- White neck of a delivery robot's head, running on as a band between the black crown above and the black liner below.
- Datum: floor under the robot's axis; y rearward, z up.
- Column shell: ends at z = 991.5, radius 268.5.
- Crown: 317 mm wide, y = −280 to 179. Its lower edge passes (y, z) = (−282, 1063), (−200, 1169), (−110, 1240), (20, 1243), (180, 1212).
- Liner: its visible edge passes (−224, 993), (−189, 1112), (−108, 1207), (30, 1221), (180, 1200). It can support the tail.
- Steel head frame: underside at z = 996, M3 threads at (±43, −216) and (±43, −227).
- Two 40 × 20 mm uprights reach the frame at (±70, −221); leads rise between them.
- A camera looks out at z = 1040 and needs 100 × 20 mm clear, behind a flush window 1.5 mm thick.
- Loads: handling only. 4,000 a year.

Neck and band are one ABS moulding, because a joint in the white band would show. The outline flares from the column to the head between z = 1005 and 1068. With 1° of draft it is widest at the top, so the cavity can leave downward. The camera's opening and its rebate face forward, and need a slide.

- The band shrinks to 12 mm high at the tail. The wall is 4 mm, so that the melt can run right round it.
- A 3 mm floor fills the height between seam and frame. It ends at y = −224, so the uprights stand in notches 40.6 mm wide and about 7 mm deep, open to the rear; between them is a way for the leads. Beside that way two ears take the four screws.
- The camera's opening is 103 × 20 mm. A ledge about 2 mm wide round it, in a rebate 1.55 mm deep, leaves the bonded window flush.
- A lug inside the tail lies on the liner's edge, since the band is otherwise held only at the neck, some 400 mm away.

The part in FreeCAD (millimetres):

```python
"""Head shell. The white neck, which runs on as a band round the crown."""

import math
import FreeCAD as App
import Part
from FreeCAD import Vector

RADIUS = 268.5  # base, waist and both columns lie on this cylinder
WALL = 3
GAP, GLUE = 0.3, 0.05
DRAFT = 1
LENS_T, LENS_LEDGE = 1.5, 2  # a lens is bonded on a ledge, in a rebate a GAP larger all round
SEAM_Z = 993
LINER_Y = 208
HEAD_PLAN = [(0, -282), (50, -280), (96, -273), (127, -259), (149, -233), (157, -200), (160, -150), (160, -90), (157, -25), (149, 35), (130, 105), (98, 155), (52, 176), (0, 181)]
NECK_PLAN = [(x, -math.sqrt(RADIUS ** 2 - x ** 2)) for x in (0, 48, 90, 120, 143)] + [(153, -196), (157, -150), (157, -90), (154, -25), (146, 35), (127, 104), (96, 153), (51, 173), (0, 178)]
HEAD_WALL = 4  # the melt has to run right round the band
HEAD_JOINTS = (3, 6, 9)  # points of the plan, counted from the tail, at which the skin's patches meet
CHIN_Z = (1005, 1068)  # the neck flares out between these heights
BAND_TOP = [(-330, 1000), (-282, 1063), (-240, 1119), (-200, 1169), (-155, 1217), (-110, 1240), (-60, 1247), (20, 1243), (100, 1230), (180, 1212), (260, 1192)]
BAND_FOOT = [(-227, 940), (-224, SEAM_Z), (-212, 1055), (-189, 1112), (-153, 1172), (-108, 1207), (-40, 1222), (30, 1221), (100, 1213), (180, 1200), (260, 1184)]
THROAT_Z, THROAT_WINDOW = 1040, (108, 25)
UPRIGHT = (40, 20)
UPRIGHT_X = 70
UPRIGHT_Y = LINER_Y + WALL + UPRIGHT[1] / 2
FRAME_Z = SEAM_Z + WALL
TONGUE_SCREW_X = 43
TONGUE_SCREW_Y = (-216, -227)


def tan(degrees):
    return math.tan(math.radians(degrees))


def between(table, t):
    """Reads a table of (t, value) rows."""
    for (a, u), (b, v) in zip(table, table[1:]):
        if t <= b:
            break
    return u + (v - u) * (t - a) / (b - a)


def paces(line):
    """Length along a line of points: sections that share it loft evenly."""
    run = [0.0]
    for a, b in zip(line, line[1:]):
        run.append(run[-1] + math.dist(a, b))
    return run


def oblong(w, h, r, u=0, v=0):
    """A wire round a rectangle with rounded corners, centred on (u, v)."""
    corners = []
    for k, (a, b) in enumerate(((1, 1), (-1, 1), (-1, -1), (1, -1))):
        centre = Vector(u + a * (w / 2 - r), v + b * (h / 2 - r), 0)
        angles = [math.radians(90 * k + turn) for turn in (0, 45, 90)]
        corners.append([centre + Vector(r * math.cos(t), r * math.sin(t), 0) for t in angles])
    edges = []
    for corner, following in zip(corners, corners[1:] + corners[:1]):
        edges.append(Part.Arc(*corner).toShape())
        edges.append(Part.LineSegment(corner[-1], following[0]).toShape())
    return Part.Wire(edges)


def prism(wire, plane, depth):
    """An outline pushed out from a plane."""
    face = Part.Face(wire.transformed(plane.toMatrix()))
    return face.extrude(plane.Rotation.multVec(Vector(0, 0, depth)))


def block(x, y, z):
    return Part.makeBox(x[1] - x[0], y[1] - y[0], z[1] - z[0], Vector(x[0], y[0], z[0]))


def level(z):
    return App.Placement(Vector(0, 0, z), App.Rotation())


def facing(y):
    """The plane (x, z) at y; it looks forward."""
    return App.Placement(Vector(0, y, 0), App.Rotation(Vector(1, 0, 0), 90))


def head_ring(half, z, insets):
    """A closed plan outline at z, each point moved in by its own amount; it runs from joint to joint."""
    loop = [Vector(x, y, 0) for x, y in half[::-1] + [(-x, y) for x, y in half[1:-1]]]
    moves = insets[::-1] + insets[1:-1]
    points = []
    for k, (p, by) in enumerate(zip(loop, moves)):
        way = ((p - loop[k - 1]).normalize() + (loop[(k + 1) % len(loop)] - p).normalize()).normalize()
        points.append(Vector(p.x + by * way.y, p.y - by * way.x, z))
    plan = HEAD_PLAN[::-1] + [(-x, y) for x, y in HEAD_PLAN[1:]]
    pace = paces(plan)
    ring = Part.BSplineCurve()
    ring.interpolate(Points=points, PeriodicFlag=True, Parameters=pace)
    stops = [0, *HEAD_JOINTS, *(len(loop) - k for k in reversed(HEAD_JOINTS)), len(loop)]
    return Part.Wire([ring.toShape(pace[a], pace[b]) for a, b in zip(stops, stops[1:])])


def head_body(depth=0):
    """The white head before its edges are trimmed: the column's section, flaring to the head's plan."""
    rings = []
    for z in range(SEAM_Z - 20, 1290, 20):
        t = min(max((z - CHIN_Z[0]) / (CHIN_Z[1] - CHIN_Z[0]), 0), 1)
        flare = t * t * (3 - 2 * t)
        half = [(a[0] + (b[0] - a[0]) * flare, a[1] + (b[1] - a[1]) * flare) for a, b in zip(NECK_PLAN, HEAD_PLAN)]
        widest = [SEAM_Z + (between(BAND_TOP, y) - SEAM_Z) * flare for _, y in HEAD_PLAN]
        rings.append(head_ring(half, z, [depth + (top - z) * tan(DRAFT) for top in widest]))
    return Part.makeLoft(rings, True, False, False, 8)


def above(line):
    """All that lies over a side line, right across the head."""
    points = [Vector(-200, y, z) for y, z in line]
    curve = Part.BSplineCurve()
    curve.interpolate(Points=points, Parameters=paces(line))
    corners = [points[-1], Vector(-200, points[-1].y, 1400), Vector(-200, -400, 1400), Vector(-200, -400, points[0].z), points[0]]
    wire = Part.Wire([curve.toShape()] + [Part.LineSegment(a, b).toShape() for a, b in zip(corners, corners[1:])])
    return Part.Face(wire).extrude(Vector(400, 0, 0))


def throat_opening(grow=0):
    w, h = THROAT_WINDOW
    return prism(oblong(w + 2 * grow, h + 2 * grow, h / 2 - 1 + grow, 0, THROAT_Z), facing(-255), 45)


def throat_recess():
    """The neck camera's opening, with the rebate for its window."""
    return [throat_opening(-LENS_LEDGE - GAP), throat_opening().cut(head_body(LENS_T + GLUE))]


def head_hollow():
    """The room inside the head shell, above the neck's floor."""
    room = head_body(HEAD_WALL).cut(block((-200, 200), (-300, 300), (900, FRAME_Z)))
    foot = [e for e in room.Edges if e.CenterOfMass.z < FRAME_Z + 0.01]
    return room.makeFillet(HEAD_WALL / 2, foot)


def head_cable_way():
    return prism(oblong(72, 60, 6, 0, -224), level(SEAM_Z - 1), 6)


def head_tongue():
    """The part of the neck's floor that is screwed under the head frame, between the uprights."""
    return prism(oblong(2 * UPRIGHT_X - UPRIGHT[0] - 4 * GAP, 28, 2, 0, -LINER_Y - WALL - 15), level(SEAM_Z), WALL)


def tongue_screws():
    return [(s * TONGUE_SCREW_X, y) for y in TONGUE_SCREW_Y for s in (1, -1)]


def tail_lug():
    """Left standing inside the band's tail, it lies on the head liner's edge."""
    y = HEAD_PLAN[-1][1] - 11
    depth = between(BAND_FOOT, y) + 2.5 - 1190
    by = depth * tan(DRAFT)
    near = oblong(50, 30, 3, 0, y + 15).transformed(level(1190).toMatrix())
    far = oblong(50 - 2 * by, 30 - 2 * by, 3 - by, 0, y + 15).transformed(level(1190 + depth).toMatrix())
    return Part.makeLoft([near, far], True, True)


part = head_body()
part = part.common(above(BAND_FOOT))
part = part.cut([above(BAND_TOP), block((-200, 200), (-300, 300), (900, SEAM_Z))])
part = part.cut(head_hollow().cut(tail_lug()))
part = part.cut([prism(oblong(UPRIGHT[0] + 2 * GAP, UPRIGHT[1] + 2 * GAP, 1, x, -UPRIGHT_Y), level(SEAM_Z - 1), 6) for x in (UPRIGHT_X, -UPRIGHT_X)])
part = part.fuse(head_tongue()).removeSplitter()
part = part.cut([Part.makeCylinder(3.4 / 2, 6, Vector(x, y, SEAM_Z - 1)) for x, y in tongue_screws()])
part = part.cut([*throat_recess(), head_cable_way()])

result = part
Part.show(result)
```
